Houses the two tapered bearings of a welding table's spindle, inside a welded tilting cradle. Heights are from the tilt axis; 150 a year.

- Cradle: top plate from 90 to 110 mm, floor from -195 to -185 mm, each with a 200.4 mm hole. Webs between them stand 206 mm apart.
- Upper bearing 32022 (170 x 38 mm outside): its cup bears downward at 62 mm. A lip seal, 170 x 12 mm, lies above it.
- Lower bearing 32020 (150 x 32 mm): its cup bears upward at -128 mm. A 130 mm locknut sits below.
- End cover below: 150 mm spigot, six M8 screws on a 176 mm circle.
- Grease: M6 nipple at the rear, at 50 mm, in a 30 mm hole through the rear web.
- The table gear turns above 128 mm.
- Load from 1,000 kg at 595 mm, table vertical: 32 kN on the upper bearing (9.81 x 739/225), 22 kN on the lower.

Both bearings must share one axis, yet the tube is welded into a cradle that moves as it cools. So I turn it from S355 hollow bar with stock left in both seats, and bore them in line once the cradle is welded and stress-relieved.

The outside is a plain 200 mm and 323 mm long. It stands 10 mm above the top plate and 8 mm below the floor, which gives each weld a corner to lie in.

The upper seat is 58 mm deep at one diameter, because bearing and seal are both 170 mm. The lower seat runs 75 mm to the end, so locknut and cover spigot fit below the bearing. Shoulders of 7 and 6 mm back the cups as the locknut draws the bearings together.

At the lower end the wall is 25 mm, enough for the M8 threads. A grease hole just below the upper bearing feeds the space between the two.

The part in build123d (millimetres):

```python
"""Bearing tube. Housing seats of a 32022 above and a 32020 below"""

from math import cos, radians, sin
from build123d import *

GRIP = 0.03  # on the diameter of a bearing ring that is pressed home
NIPPLE_THREAD = 6
NIPPLE_THREAD_L = 8
HOUSING_D, HOUSING_TOP, HOUSING_BOTTOM = 200, 120, -203
GREASE_Z = 50
GREASE_WAY_L = 25
UPPER_BEARING, UPPER_Z = (110, 170, 38), 62
LOWER_BEARING, LOWER_Z = (100, 150, 32), -128
END_COVER_CIRCLE = 176
PITCH = {3: 0.5, 4: 0.7, 5: 0.8, 6: 1, 8: 1.25, 10: 1.5, 12: 1.75, 14: 2, 16: 2, 20: 2.5}
UNDER = (Align.CENTER, Align.CENTER, Align.MAX)


def polar(r, angle):
    return r * cos(radians(angle)), r * sin(radians(angle))


def circle_of(d, count, start=0):
    return [polar(d / 2, start + 360 * k / count) for k in range(count)]


def outline(corners):
    """A sketch through corners (u, v), rounded where they are (u, v, radius)."""
    with BuildSketch() as sketch:
        Polygon(*[c[:2] for c in corners], align=None)
        for u, v, radius in (c for c in corners if len(c) == 3):
            fillet(sketch.vertices().sort_by_distance((u, v, 0))[0], radius)
    return sketch.sketch


def turned(corners, plane=Plane.XZ, axis=Axis.Z, mode=Mode.ADD):
    """Revolves a half section (radius, height)."""
    revolve(plane * outline(corners), axis, mode=mode)


def drill(face, places, d, depth):
    """Holes into a face."""
    with Locations(*[Location(face) * Pos(*place) for place in places]):
        Cylinder(d / 2, depth, align=UNDER, mode=Mode.SUBTRACT)


def tap(face, places, d, depth):
    """Blind threads, drilled three pitches deeper."""
    drill(face, places, d, depth)
    drill(face, places, round(d - PITCH[d], 1), depth + 3 * PITCH[d])


outside, upper, lower = HOUSING_D / 2, (UPPER_BEARING[1] - GRIP) / 2, (LOWER_BEARING[1] - GRIP) / 2
with BuildPart() as tube:
    turned([(lower + 1, HOUSING_BOTTOM), (outside, HOUSING_BOTTOM), (outside, HOUSING_TOP), (upper + 1, HOUSING_TOP), (upper, HOUSING_TOP - 2), (upper, UPPER_Z),
            (upper - 7, UPPER_Z), (upper - 7, LOWER_Z + 20), (lower - 6, LOWER_Z + 12), (lower - 6, LOWER_Z), (lower, LOWER_Z), (lower, HOUSING_BOTTOM + 2)])
    tap(Plane.YX.offset(-HOUSING_BOTTOM), circle_of(END_COVER_CIRCLE, 6, 30), 8, 16)
    drill(Plane.ZY.offset(outside), [(GREASE_Z, 0)], NIPPLE_THREAD, NIPPLE_THREAD_L)
    drill(Plane.ZY.offset(outside), [(GREASE_Z, 0)], NIPPLE_THREAD - PITCH[NIPPLE_THREAD], GREASE_WAY_L)

result = tube.part
```
